- Job: hold a 3 mm sheet deck and the sole plates below it apart, so that a bench printer's table lock does not pull them together.
- Height between deck underside and sole plates: 37 mm. Width between the base's side walls: 294 mm.
- The sole plates are 80 mm wide and lie along both walls.
- The deck turns down into the walls with a 3 mm inside radius.
- Most table pads snap through the deck 130 mm either side of the middle. Their barbs are 16.6 mm across and stick out 1.6 mm below it.
- Load: the lock pulls 830 N, shared by two of these members 90 mm apart.
- Welded to deck and sole plates. 1,800 a year.

A plain upright plate does this job: 293 long, 37 high and 8 thick, laser cut from S235. The height fills the space exactly, so whatever part of its 415 N reaches the plate passes down it as plain compression. The length leaves 0.5 mm at each wall.

At 8 mm the plate stands square by itself for welding.

Each top corner has a notch 26 long and 4 deep. It clears the 3 mm bend of the deck, and it ends 120.5 mm from the middle, about 1 mm short of the pad barbs. Over the notch the deck spans 26 mm unsupported, and the pads stand there, so it shares their load between this plate and the wall. Both ends are alike, so the plate can be turned end for end.

CAD program (FreeCAD, mm):

```python
"""Rib."""

import FreeCAD as App
import Part
from FreeCAD import Vector

BASE_W = 300
BASE_H = 48
SHEET = 3
PLATE = 8
WELD_GAP = 0.5
RIB_NOTCH = (26, 4)

length = BASE_W - 2 * (SHEET + WELD_GAP)
height = BASE_H - SHEET - PLATE
rib = Part.makeBox(length, height, PLATE, Vector(-length / 2, -height, 0))
for x in (-length / 2, length / 2 - RIB_NOTCH[0]):  # room for the deck's bends and the pads' barbs
    rib = rib.cut(Part.makeBox(RIB_NOTCH[0], RIB_NOTCH[1], PLATE, Vector(x, -RIB_NOTCH[1], 0)))

result = rib.removeSplitter()
Part.show(result)
```
